In a small toy drone the metal charge socket hangs under the circuit board, right over one end of the soft lithium pouch. A hard knock, or a push on the charging plug, must not let metal edges wear into the pouch.

What is fixed:
- The socket is 7.5 mm wide and centred on the pouch, which is 20.5 mm wide.
- It covers the last 3.4 mm of the pouch's length.
- The gap between them is 0.85 mm over the thickest pouch, 5.2 mm, and 1.05 mm over one of the nominal 5 mm.
- The next pad on the pouch starts 5.5 mm from the same end.
- The piece goes on the pouch before the board is set in.

200,000 are needed a year.

The gap is small and the pouch is soft, so a thin layer of foam is enough. Over the thickest pouch, a thickness of 1 mm is squeezed by 0.15 mm, which doesn't press hard on it. Over a 5 mm pouch the foam stays 0.05 mm clear of the socket. That does no harm, as it is stuck to the pouch and still meets the metal first.

The pad measures 10 x 4 mm and starts at the end of the pouch. It reaches 1.25 mm past the socket on each side and 0.6 mm past its inner end, so the metal edges always land on foam. It also stops 1.5 mm short of the next pad, so the two can be stuck on by hand without overlapping.

It is self-adhesive foam, cut on a steel-rule die, with corners rounded to 1 mm.

The part in OpenSCAD (millimetres):

```openscad
// Socket pad.

$fn = 96;

// foam between cell and charge socket
shield_w = 10;
shield_l = 4;
shield_t = 1;
corner_r = 1;

linear_extrude(height = shield_t)
    offset(r = corner_r)
        square([shield_w - 2 * corner_r, shield_l - 2 * corner_r], center = true);
```
